When a drone's wing or boom is fitted, its electrical plug has to find the other half blind. This carrier holds one connector and lets it float 1.2 mm each way in a pocket 60.4 x 19.4 mm. Take the middle of the connector flange's rear face as datum. The flange is 39 x 12.5 mm with two 2.2 mm thread-forming screws 33.3 mm apart; behind it the body is 27.5 x 10.7 mm and 4.5 mm deep. Two silicone bobbins, 8 mm across, carry the part at 25 mm either side, with their ends 2.5 mm behind the datum. Each presses with about 19 N and ends in an M3 nut, a hexagon 7 mm across flats and 2 mm high, that must not turn while its screw is tightened. The harness is already soldered when the carrier goes on. Yearly need: 240.

The soldered leads decide the shape. A closed frame couldn't pass over the connector, so the part is open along one long side and slips on from there. The opening is 27.9 mm wide, 0.2 mm a side more than the connector's body, which locates it.

The plate is 58 x 17 mm, so it can move 1.2 mm each way in the pocket. Its middle is 6.5 mm deep to give the two flange screws thread. The ears over the bobbins are 2.5 mm thick: 19 N at 5 mm from the thick part gives 95 N·mm, or about 5 MPa, which PA12 carries.

Under the ears two ribs stand 7.3 mm apart and hold the bobbins' hexagons, so the screws can be tightened from the front alone. The ribs are 1.7 mm high, less than the nut, so the ear still seats on the bobbin.

Sintering makes the ribs and the side opening in one go, without a tool.

The part in CadQuery (millimetres):

```python
"""Plug carrier. It is open toward -y, and slips over the leads of a finished harness."""

import cadquery as cq

PLUG_HOLES = 33.3
PLUG_FLANGE = (39, 12.5, 0.8)
PLUG_BODY = (27.5, 10.7, 4.5)
CARRIER = (58, 17, 6.5)
CARRIER_EAR = 2.5
BOBBINS = ((-25, 0), (25, 0))
BOBBIN_HEX = (7, 2)  # across flats, high
PLAY = 0.15  # on each side of a bobbin's hexagon, between the forks
CLEAR = {2: 2.4, 2.5: 2.9, 3: 3.4, 4: 4.5, 5: 5.5}
PILOT = 1.7  # for 2.2 thread-forming screws


def plug_window(depth):
    """What is cut for a D-sub's rear shell, which it locates, with a lead-in. It hangs from z = 0."""
    lead_in = (
        cq.Workplane("XY")
        .rect(PLUG_BODY[0] + 1.4, PLUG_BODY[1] + 1.4)
        .workplane(offset=-0.5)
        .rect(PLUG_BODY[0] + 0.4, PLUG_BODY[1] + 0.4)
        .loft(ruled=True)
    )
    shell = cq.Workplane("XY").rect(PLUG_BODY[0] + 0.4, PLUG_BODY[1] + 0.4).extrude(-depth)
    return lead_in.union(shell)


ears = (
    cq.Workplane("XY")
    .rect(*CARRIER[:2])
    .extrude(-CARRIER_EAR)
    .edges("|Z")
    .fillet(2)
    .pushPoints(BOBBINS)
    .hole(CLEAR[3])
)
block = cq.Workplane("XY").rect(PLUG_FLANGE[0] + 1, CARRIER[1]).extrude(-CARRIER[2])
# Forks that hold the bobbins' hexagons while the screws are drawn tight
forks = (
    cq.Workplane("XY", origin=(0, 0, -CARRIER_EAR))
    .rarray(1, BOBBIN_HEX[0] + 2 * PLAY + 2.4, 1, 2)
    .rect(CARRIER[0] - 2, 2.4)
    .extrude(-(BOBBIN_HEX[1] - 0.3))
)
opening = (
    cq.Workplane("XY")
    .center(0, -CARRIER[1] / 2)
    .rect(PLUG_BODY[0] + 0.4, CARRIER[1])
    .extrude(-CARRIER[2])
)

result = (
    ears.union(block)
    .union(forks)
    .cut(plug_window(CARRIER[2]))
    .cut(opening)
    .pushPoints([(-PLUG_HOLES / 2, 0), (PLUG_HOLES / 2, 0)])
    .hole(PILOT)
)
```
